This is the middle body of a closed 1.3 kW servo motor. It holds the stator, joins two end housings and sheds the heat. Positions run back from its front joint face.

- Stator: 112.2 mm across, 80 mm long, front end at 22.5 mm. It must stay gripped 100 K above room temperature and pass on 23.3 N m.
- End housings: faces at 0 and 120 mm, centring recesses 118.06 mm wide and 6.8 mm deep, four M6 screws each at (57, -33) mm from the axis and its quarter turns. Both joints are watertight.
- Four M8 screws with 16 mm washers, on the diagonals at 72.5 mm radius, must be reachable from behind.
- On top: a connector box with M3 screws on a 29.36 mm square centred at 97 mm, and an M4 earth screw. Phase leads rise into the box from rings at 113 mm, with the holding brake's two 1.4 mm wires beside them, 6.5 mm to each side of the middle.
- About 120 W leaves to still air at 40 °C. Width limit 130 mm.
- 10,000 a year.

Shedding 120 W without a fan calls for outside surface, and that surface is the same along the whole length. An extrusion in 6063-T6 gives it without milling fins at 10,000 a year.

Three sides carry fins 1.8 mm thick. They are about 3 mm deep at the middle and 15 mm near the edges, where the square leaves more metal outside the round bore. About 4.6 mm of wall remains under them. The top is flat for the box. Notched corners clear the M8 washers, and one solid block per side takes the M6 threads.

The bore is 112 mm, so the stator sits with 0.2 mm interference. Heating by 100 K takes about 0.13 mm of it. A 110 mm step stops the stator at 22.5 mm.

Each end has a turned 118 mm spigot, 6.5 mm long, with an O-ring groove and a plain land that centres the housing first. The lead slot slants 25° toward the rings. The earth hole has a flat floor to stay clear of the stator seat.

The model, in build123d:

```python
"""Frame.

Built with z along the axis, forward positive, from the front joint face, so positions behind it are negative; y is up, and x runs to the right as seen from the front.
The Z_ constants and the second value of EARTH_AT count from the front housing's mounting face, FLANGE_T ahead of that joint face.
"""

import functools
import math
from build123d import *

FLANGE_T = 13
TIE_AT = (57, -33)
LEAD_IN = 0.5
FRAME, FRAME_L = 128, 120
NOTCH, NOTCH_SLOPE = 39, 52
FIN_AT, FIN_T, OUTER_FIN_T, FIN_ROOT_R = (-23.5, -17, -11, -5.5, 0, 5.5, 11, 17, 23.5, 30.5), 1.8, 2.2, 61
BLOCK_GROOVES, BLOCK_GROOVE_DEPTH = ((-36.8, -31.4), (-29.6, -24.4)), 1.2
TOP_GROOVES, TOP_GROOVE_DEPTH = ((29.3, 32.2), (34, 36.8)), 8
RIB_PITCH, FINE_RIB_PITCH, RIB_DEPTH, SLOPE_LAND = 1.4, 1, 0.4, 2.5
SPIGOT_D = 118
SPIGOT_L = 6.5
SPIGOT_RING = 115.7
SPIGOT_GROOVE_W = 2
SPIGOT_GROOVE_AT = 2
FRAME_STEP_D, TIE_THREAD = 110, 16
LEAD_SLOT, Z_LEAD_SLOT, LEAD_SLOT_CORNER, LEAD_SLOT_DEPTH, LEAD_SLANT = (20, 14), -119.4, 4.5, 13, 25  # slants down toward the bus rings
EARTH_AT = (-12, -106)
TOP_THREAD = 7
EARTH_HOLE = 8.1  # ends in a flat floor, clear of the stator's seat
Z_FRAME = -FLANGE_T
TOP = FRAME / 2
Z_BOX = -110
POWER_PITCH = 29.36
STATOR_D = 112
Z_STACK_FRONT = -35.5
PITCH = {2.2: 0.8, 3: 0.5, 4: 0.7, 5: 0.8, 6: 1}


def polar(r, angle):
    return r * math.cos(math.radians(angle)), r * math.sin(math.radians(angle))


def turned(point, angle):
    c, s = polar(1, angle)
    return point[0] * c - point[1] * s, point[0] * s + point[1] * c


def pinwheel(point):
    return [turned(point, 90 * k) for k in range(4)]


def grid(across, along):
    return [(i * across / 2, j * along / 2) for i, j in ((-1, -1), (1, -1), (1, 1), (-1, 1))]


def lean(length, draft):
    return length * math.tan(math.radians(draft))


def top_face(y, z=0):
    """A plane that looks up; its own y runs to the rear."""
    return Plane((0, y, z), x_dir=(1, 0, 0), z_dir=(0, 1, 0))


def lathe_face(*points):
    """Half a section through the axis, from (radius, z) corners."""
    with BuildSketch(Plane.XZ) as section:
        with BuildLine():
            Polyline(*points, close=True)
        make_face()
    return section.sketch


def drill_depth(m, thread):
    return thread + 2 * PITCH[m]


@functools.cache
def tapped_hole(m, thread, depth=None, cone=20):
    """A blind tapped hole that runs down from z = 0, with the tap drill's point."""
    core, depth = (m - PITCH[m]) / 2, depth or drill_depth(m, thread)
    with BuildPart() as hole:
        revolve(lathe_face((0, 0), (m / 2, 0), (m / 2, -thread), (core, -thread), (core, -depth), (0, -depth - lean(core, cone))), Axis.Z)
    return hole.part


def ribbed(a, b, pitch, land=0):
    """Corners of the fine ribs along an edge of the outline, which has the metal on its left; land stays plain at each end."""
    a, b = Vector(a), Vector(b)
    along, count = (b - a).normalized(), int(((b - a).length - 2 * land) / pitch)
    first = ((b - a).length - pitch * (count - 1)) / 2
    groove = [(-0.3 * pitch, 0), (-0.1 * pitch, RIB_DEPTH), (0.1 * pitch, RIB_DEPTH), (0.3 * pitch, 0)]
    corners = [a + along * (first + pitch * k + s) + Vector(-along.Y, along.X) * depth for k in range(count) for s, depth in groove]
    return [(a.X, a.Y), *[(p.X, p.Y) for p in corners]]


def fin_groove(y0, y1, depth=None):
    """A groove with a ribbed floor, in the side that looks along x: to a depth, or down to the fins' root circle."""
    x0, x1 = [TOP - depth if depth else math.sqrt(FIN_ROOT_R**2 - y * y) for y in (y0, y1)]
    return [(TOP, y0 - 0.4), (TOP - 0.4, y0), (x0 + 0.3, y0), *ribbed((x0, y0 + 0.3), (x1, y1 - 0.3), RIB_PITCH if depth == BLOCK_GROOVE_DEPTH else FINE_RIB_PITCH), (x1, y1 - 0.3), (x1 + 0.3, y1), (TOP - 0.4, y1), (TOP, y1 + 0.4)]


def frame_outline():
    """The extrusion's section. Each side has its screw block at the same end, like a pinwheel."""
    walls = [y + FIN_T / 2 for y in FIN_AT], [y - FIN_T / 2 for y in FIN_AT[1:]] + [NOTCH - OUTER_FIN_T]
    finned = [p for g in BLOCK_GROOVES for p in fin_groove(*g, BLOCK_GROOVE_DEPTH)] + [p for g in zip(*walls) for p in fin_groove(*g)]
    flat = [p for y0, y1 in TOP_GROOVES[::-1] for p in fin_groove(-y1, -y0, BLOCK_GROOVE_DEPTH)] + [p for g in TOP_GROOVES for p in fin_groove(*g, TOP_GROOVE_DEPTH)]
    notch = [*ribbed((TOP, NOTCH), (NOTCH_SLOPE, NOTCH), RIB_PITCH), *ribbed((NOTCH_SLOPE, NOTCH), (NOTCH, NOTCH_SLOPE), FINE_RIB_PITCH, SLOPE_LAND),
             *ribbed((NOTCH, NOTCH_SLOPE), (NOTCH, TOP), RIB_PITCH), (NOTCH, TOP)]
    return [turned(p, 90 * k) for k, side in enumerate((finned, flat, finned, finned)) for p in side + notch]


def frame_top_holes():
    """Tapped holes in the top as (x, z, size), z from the frame's front shoulder."""
    return [(x, Z_BOX + z - Z_FRAME, 3) for x, z in grid(POWER_PITCH, POWER_PITCH)] + [(EARTH_AT[0], EARTH_AT[1] - Z_FRAME, 4)]


def lead_slot(z):
    """The slanted way of the leads, which opens in the frame's top at z."""
    with BuildPart() as slot:
        with BuildSketch(top_face(TOP, z).rotated((LEAD_SLANT, 0, 0))):
            RectangleRounded(*LEAD_SLOT, LEAD_SLOT_CORNER)
        extrude(amount=LEAD_SLOT_DEPTH, both=True)
        split(bisect_by=top_face(TOP), keep=Keep.BOTTOM)
    return slot.part


r, end, step = SPIGOT_D / 2, -FRAME_L - SPIGOT_L, Z_STACK_FRONT - Z_FRAME
with BuildPart() as frame:
    with BuildSketch():
        Polygon(*frame_outline(), align=None)
    extrude(amount=-FRAME_L)
    for shoulder, way in ((0, 1), (-FRAME_L, -1)):
        near, far = SPIGOT_GROOVE_AT - SPIGOT_GROOVE_W / 2, SPIGOT_GROOVE_AT + SPIGOT_GROOVE_W / 2
        spigot = [(0, 0), (r, 0), (r, near), (SPIGOT_RING / 2, near), (SPIGOT_RING / 2, far), (r, far), (r, SPIGOT_L - 0.4), (r - 0.4, SPIGOT_L), (0, SPIGOT_L)]
        revolve(lathe_face(*[(x, shoulder + way * z) for x, z in spigot]), Axis.Z)
        with Locations(Plane((0, 0, shoulder), z_dir=(0, 0, way))):
            with Locations(*[(x, way * y) for x, y in pinwheel(TIE_AT)]):
                add(tapped_hole(6, TIE_THREAD), mode=Mode.SUBTRACT)
    revolve(lathe_face((0, SPIGOT_L), (FRAME_STEP_D / 2, SPIGOT_L), (FRAME_STEP_D / 2, step), (STATOR_D / 2, step), (STATOR_D / 2, end + LEAD_IN), (STATOR_D / 2 + LEAD_IN, end), (0, end)), Axis.Z, mode=Mode.SUBTRACT)
    add(lead_slot(Z_LEAD_SLOT - Z_FRAME), mode=Mode.SUBTRACT)
    for x, z, m in frame_top_holes():
        with Locations(top_face(TOP, z) * Location((x, 0))):
            add(tapped_hole(m, TOP_THREAD, EARTH_HOLE, cone=0) if m == 4 else tapped_hole(m, TOP_THREAD), mode=Mode.SUBTRACT)

result = frame.part
```
